- The loose half of a clamp that holds a thruster by its round motor housing, 102 mm in diameter. Datum: the motor's axis.
- The fixed half is 144 mm wide and 40 mm long along the motor. Its face stops 1 mm beyond the axis, on its own side, and has two M8 threads, 20 mm deep, 61 mm to each side.
- The clamp must hold 550 N of thrust along the axis, 8 N m of torque, and the 15 kg thruster hanging from this part at 3 g.
- It stands in the propeller's stream, in sea water.
- Seven thrusters to a vehicle; 14 parts a year.

The hold must come from friction, so the two halves may never meet. I stop this one 1 mm short of the axis too, which leaves a 2 mm gap for the screws to pull on. With 10 kN in each screw and a friction of 0.15, the two halves grip with about 6 kN, some ten times the thrust.

The bore is 102 mm and the part 40 mm long, to match its neighbour. Outside, it narrows from 144 mm at the ears to a 44 mm flat underneath, where 9 mm of metal is left. That keeps it slim in the stream.

Each ear has a 9 mm hole, and a 15 mm counterbore gives the screw head a flat seat on the sloping side, 25 mm from the split. It is milled from 6061 plate in one outline and anodised.

The model, in build123d:

```python
"""Saddle cap."""

from collections import namedtuple
from build123d import *

STARBOARD = (0, -1, 0)
SIDES = (-1, 1)
ON = (Align.CENTER, Align.CENTER, Align.MIN)
CLEAR = {3: 3.4, 4: 4.5, 5: 5.5, 6: 6.6, 8: 9, 10: 11, 16: 17.5}
Bore = namedtuple("Bore", "at along d depth tap tap_depth pitch sink", defaults=(0, 0, 0, 0))
MOTOR_D = 102
SADDLE_T = 40
SADDLE_W = 144
SADDLE_EAR = 26
SADDLE_BOLTS = 122
SADDLE_SPLIT = 1
SADDLE_RING = 120


def section(points):
    """The half section (radius, z) of a round piece."""
    with BuildSketch(Plane.XZ) as half:
        Polygon(*points, align=None)
    return half.sketch


def boss(at, along, d, length, mode=Mode.ADD):
    with Locations(Plane(at, z_dir=along)):
        Cylinder(d / 2, length, align=ON, mode=mode)


def drill(holes):
    for h in holes:
        r = h.d / 2
        mouth = [(h.sink / 2, 0), (r, h.sink / 2 - r)] if h.sink else [(h.tap / 2, 0), (h.tap / 2, h.tap_depth), (r, h.tap_depth)] if h.tap else [(r, 0)]
        half = section([(0, 0), *mouth, (r, h.depth), (0, h.depth + 0.3 * h.d)])
        revolve(Plane(h.at, z_dir=h.along).location * half, Axis(h.at, h.along), mode=Mode.SUBTRACT)


SADDLE_SINK = 15
SADDLE_CAP_HOLES = [Bore((s * SADDLE_BOLTS / 2, -SADDLE_SPLIT, 0), STARBOARD, CLEAR[8], SADDLE_EAR) for s in SIDES]

with BuildPart() as cap:
    with BuildSketch() as face:
        half = [(22, -SADDLE_RING / 2), (SADDLE_W / 2, -SADDLE_EAR), (SADDLE_W / 2, -SADDLE_SPLIT)]
        Polygon(*half, *[(-x, y) for x, y in half[::-1]], align=None)
        fillet(face.vertices(), 3)
        Circle(MOTOR_D / 2, mode=Mode.SUBTRACT)
    extrude(amount=SADDLE_T / 2, both=True)
    for s in SIDES:
        boss((s * SADDLE_BOLTS / 2, -SADDLE_EAR, 0), STARBOARD, SADDLE_SINK, 30, Mode.SUBTRACT)
    drill(SADDLE_CAP_HOLES)

result = cap.part
```
